- Job: the lower plate of a rover's rear body. It ties the foot of the steering pivot to an upright bulkhead behind it.
- Datum: pivot axis, x forward, y left.
- Pivot flange: stands on top, 50 mm across, with four M4 threads on a 40 mm circle, on the axes.
- Bulkhead: stands on top from x = −180 to −172, 112 mm wide, with M4 threads in its lower edge at x = −176, y = ±35.
- Motor bracket: two feet on top, bolted with M4 at x = −129, y = ±40.
- Load: up to 150 N vertically and 220 N sideways at the pivot, and up to 90 N m about its axis from the steering motor. A cover at the pivot's head shares that torque.
- Room: the front body carries a motor level with this plate. Beside the pivot its can comes within 46 mm of the axis, and ahead of the pivot its housing comes within 40 mm. The plate must swing 42 degrees each way past it. Behind the plate, the sensor plate of the rear bogie comes to x = −185 and rolls past the rear edge.
- Dry, dusty ground below. 3 a year.

The plate has to be stiff and flat, and narrow at the pivot. I cut it by laser from 4.76 mm 6061-T6.

If it carried the whole 150 N alone, as a cantilever from the bulkhead's front edge, it would see 150 × 172 / (114 × 4.76² / 6) = 60 MPa. The alloy yields at about four times that. The 220 N sideways bends the plate on edge and adds only 220 × 172 / (4.76 × 114² / 6) = 4 MPa. The steering torque bends it on edge too: if the plate took all of it, that would add at most 90,000 / (4.76 × 114² / 6) = 9 MPa. The sum is 73 MPa, still under a third of the yield. Just behind the flange the plate is only 71 mm wide and the torque makes 22 MPa, but there the vertical load adds only 14.

At the bulkhead it is 114 mm wide, 1 mm past the bulkhead on each side. That width can't run on to the pivot: its edge would stand 57 mm from the axis and strike the motor can, which comes to 46. So the sides taper from x = −114 to a rounded nose at x = 28. Abreast of the pivot the half width is 30 mm, which passes.

The rear edge lies 7 mm behind the bulkhead's screws and 2 mm short of the bogie's sensor plate, so it can't go further back. Those holes and the bracket's are countersunk from below. The four for the flange are plain 4.5 mm clearance holes.

The part in CadQuery (millimetres):

```python
"""Rear floor."""

import cadquery as cq

T_PLATE = 4.76
T_WALL = 7.94
CLEAR = {1.6: 1.8, 2: 2.2, 2.5: 2.9, 3: 3.4, 4: 4.5, 5: 5.5, 6: 6.6}
SUNK_HEAD = 2.24  # ISO 10642: head diameter over thread diameter
BULKHEAD_X, BULKHEAD_W, BULKHEAD_SCREW_Y, FLOOR_TAPER_X, FLOOR_NOSE_R = -180, 112, 35, -114, 28
BRACKET_BOLT = (-129, 40)
FLANGE_SCREW_R = 20


def pair_at(x, y):
    return [(x, y), (x, -y)]


BULKHEAD_SCREWS = pair_at(BULKHEAD_X + T_WALL / 2, BULKHEAD_SCREW_Y)

half, tail, nose = BULKHEAD_W / 2 + 1, BULKHEAD_X - 3, FLOOR_NOSE_R

floor = (
    cq.Workplane("XY")
    .polyline([
        (tail, -half),
        (FLOOR_TAPER_X, -half),
        (nose, -nose + 5),
        (nose, nose - 5),
        (FLOOR_TAPER_X, half),
        (tail, half),
    ])
    .close()
    .extrude(T_PLATE)
    .edges("|Z").edges(">>X[1]").fillet(40)
    .edges("|Z and >X").fillet(nose - 3)
    .edges("|Z and <X").fillet(2)
)

floor = (
    floor.faces("<Z").workplane(origin=(0, 0, 0))
    .pushPoints([*BULKHEAD_SCREWS, *pair_at(*BRACKET_BOLT)])
    .cskHole(CLEAR[4], SUNK_HEAD * 4, 90)
)

floor = (
    floor.faces(">Z").workplane(origin=(0, 0, T_PLATE))
    .polarArray(FLANGE_SCREW_R, 0, 360, 4)
    .hole(CLEAR[4])
)

result = floor
```
